In the tool lift of a field carrier, this arm swings from 25 degrees up to 32 down between a frame pivot, the datum, and a tool-head pivot 240 mm behind it. At each pivot a bush tube 16 mm outside and 57 long crosses it, between side plates 60 mm apart, and under it a 12 mm thick lug, whose top lies 12.5 mm below the pivot line, is held by M6 bolts from above at 162 and 195 mm. An actuator pushes the lug with up to 1.5 kN at 146 mm along and 55 below, almost parallel to the arm when raised and at about 40 degrees to it when lowered, digging adds a pull of 3.1 kN along the arm, and 40 a year are built for wet, dirty work.

The actuator's push lies 55 mm below the arm's axis, and it bends the arm most when raised. The tool head's end carries 1,500 x 58 / 240 = 363 N, the frame pivot about 330 N, and the moment peaks at the front lug bolt with 330 x 0.162 = 53 N m.

A 50 x 25 x 3 mm tube in S355, laid flat, sees about 21 MPa of bending there, with the bolt holes taken off. The actuator and the digging together pull the arm's front part with at most 1.5 + 3.1 = 4.6 kN, which adds 13 MPa on the 350 mm2 left. The sum, 34 MPa, is a tenth of the steel's yield strength of 355 MPa. Its 50 mm width leaves 5 mm to each side plate and holds each bush tube in two walls, near its ends, against twisting. It is sawn 270 mm long, 15 beyond each pivot, and drilled in a jig with 16.1 mm cross holes, into which the bush tubes are welded.

The lug's bolts would squeeze a hollow arm. The upper wall is therefore opened to 10.2 mm for spacer sleeves that stand on the lower wall, which has 6.6 mm holes.

CAD program (build123d, mm):

```python
"""Lower link."""

from build123d import *

TUBE_R = 4
TUBE_WALL, THICK_WALL = 2, 3  # sleeves; long tubes, links and posts
CLEAR = {3: 3.4, 4: 4.5, 5: 5.5, 6: 6.6, 8: 9, 10: 11}  # clearance holes, ISO 273
LINK_L, LINK_W, LINK_H, LINK_END = 240, 50, 25, 15
PIVOT_TUBE_D = 16
PIVOT_HOLE = PIVOT_TUBE_D + 0.1
LUG_BOLTS = (162, 195)
LUG_SLEEVE_D = 10
X = Vector(1, 0, 0)
Y = Vector(0, 1, 0)


def facing(point, way):
    """A place whose z axis points that way."""
    way = Vector(way)
    return Plane(Vector(point), x_dir=Y if abs(way.X) > 0.5 else X, z_dir=way).location


def tube_section(width, height, wall=TUBE_WALL, radius=TUBE_R):
    with BuildSketch() as section:
        RectangleRounded(width, height, radius)
        RectangleRounded(width - 2 * wall, height - 2 * wall, radius - wall, mode=Mode.SUBTRACT)
    return section.sketch


def make_upper_link():
    with BuildPart() as link:
        extrude(Plane.XZ.offset(LINK_END) * tube_section(LINK_W, LINK_H, THICK_WALL), amount=-LINK_L - 2 * LINK_END)
        with Locations(*[facing((0, y, 0), X) for y in (0, LINK_L)]):
            Cylinder(PIVOT_HOLE / 2, LINK_W, mode=Mode.SUBTRACT)
    return link.part


with BuildPart() as link:
    add(make_upper_link())
    with Locations(*[(0, y, LINK_H / 2) for y in LUG_BOLTS]):
        Hole(CLEAR[6] / 2, LINK_H)
        Hole(LUG_SLEEVE_D / 2 + 0.1, THICK_WALL)

result = link.part
```
